- Holds a stepper motor and, above it, the thrust bearings of a pump's ball screw.
- Datum: screw axis, top face; x toward the pump's middle.
- Four posts with Ø9.88 ends carry it from above, on a 98 mm square. M5 from below: screws at x 49, legs' studs at x -49. Their seats must be level within 0.01 mm of each other, to keep the screw square.
- Bearing housing on top: pilot Ø31.94 x 3, flange 56 mm square, M4 threads on a 47 mm square, screwed from below.
- NEMA 17 motor below: pilot Ø22 x 2, M3 threads 5 deep on a 31 mm square, reached only from above, before the housing is on.
- Sensor bracket: M3 at (-19.5, 36) and (-19.5, 50). Wire clip: M3 at (45, 34).
- Room: box walls 68.6 mm from the axis at the outer end, front and back.
- Housing's thrust: 880 N up or down.
- 600 a year.

Motor and bearings share a coupling, so their two pilots must be coaxial, and the four post seats must be level. I mill both bores, the seats and the top face in one set-up. The outline, 114 mm square, is laser-cut from 6061-T6 and stays 11.6 mm off the box's walls.

The thickness of 7.5 mm is used from both sides. The housing's pilot sits in a Ø32 recess 3.5 deep, which leaves 4 mm of Ø22 bore for the motor's pilot. The motor's screws lie under the housing's flange, so their heads are sunk 3.5 mm too. An M3 x 8 then reaches 4 mm into the motor's 5 mm of thread.

The weakest section runs through the middle, where the recess leaves 114 - 32 = 82 mm of full thickness. Even if the whole thrust entered there, it would bend with 440 x 49 / (82 x 7.5² / 6) = 28 MPa, a tenth of yield.

The posts stand in Ø10 seats 1.5 mm deep, which place them as well as level them.

The part in OpenSCAD (millimetres):

```openscad
// Motor plate. z = 0 is its underside; the brief's datum, the top face, lies at z = PLATE_T.

$fn = 96;

M3 = 3;
CLEAR_M3 = 3.4;
CLEAR_M4 = 4.5;
CLEAR_M5 = 5.5;
POST_SQUARE = 98;
FLAG_R = 43;
MOTOR_SQUARE = 31;
MOTOR_PILOT = 22;
MOTOR_SINK_D = 6.5;  // for the heads of the motor's screws
MOTOR_SINK = 3.5;
PLATE_W = 114;
PLATE_T = 7.5;
PLATE_R = 7;
POST_D = 10;
POST_SINK = 1.5;
HOUSING_SQUARE = 47;
HOUSING_PILOT = 32;
HOUSING_PILOT_H = 3;
BRACKET_FOOT = 21;
BRACKET_SCREWS = 14;
BRACKET_EDGE = 5;
SENSOR_T = 7;
CLIP_AT = [45, 34];

eps = 0.01;

module at_square(side) {
    for (x = [-1, 1], y = [-1, 1])
        translate([x * side / 2, y * side / 2, 0])
            children();
}

module at_bracket_screws() {
    translate([-SENSOR_T / 2, FLAG_R, 0])
        rotate([0, 0, 180])
            for (k = [-1, 1])
                translate([BRACKET_FOOT - BRACKET_EDGE, k * BRACKET_SCREWS / 2, 0])
                    children();
}

// through the plate
module hole(d) {
    translate([0, 0, -eps])
        cylinder(d = d, h = PLATE_T + 2 * eps);
}

// through the plate, sunk from its top
module counterbore(d, sink_d, sink) {
    hole(d);
    translate([0, 0, PLATE_T - sink])
        cylinder(d = sink_d, h = sink + eps);
}

difference() {
    linear_extrude(PLATE_T)
        offset(r = PLATE_R)
            square(PLATE_W - 2 * PLATE_R, center = true);

    counterbore(MOTOR_PILOT, HOUSING_PILOT, HOUSING_PILOT_H + 0.5);
    at_square(MOTOR_SQUARE)
        counterbore(CLEAR_M3, MOTOR_SINK_D, MOTOR_SINK);
    at_square(HOUSING_SQUARE)
        hole(CLEAR_M4);
    at_square(POST_SQUARE)
        counterbore(CLEAR_M5, POST_D, POST_SINK);
    at_bracket_screws()
        hole(M3);
    translate(CLIP_AT)
        hole(M3);
}
```
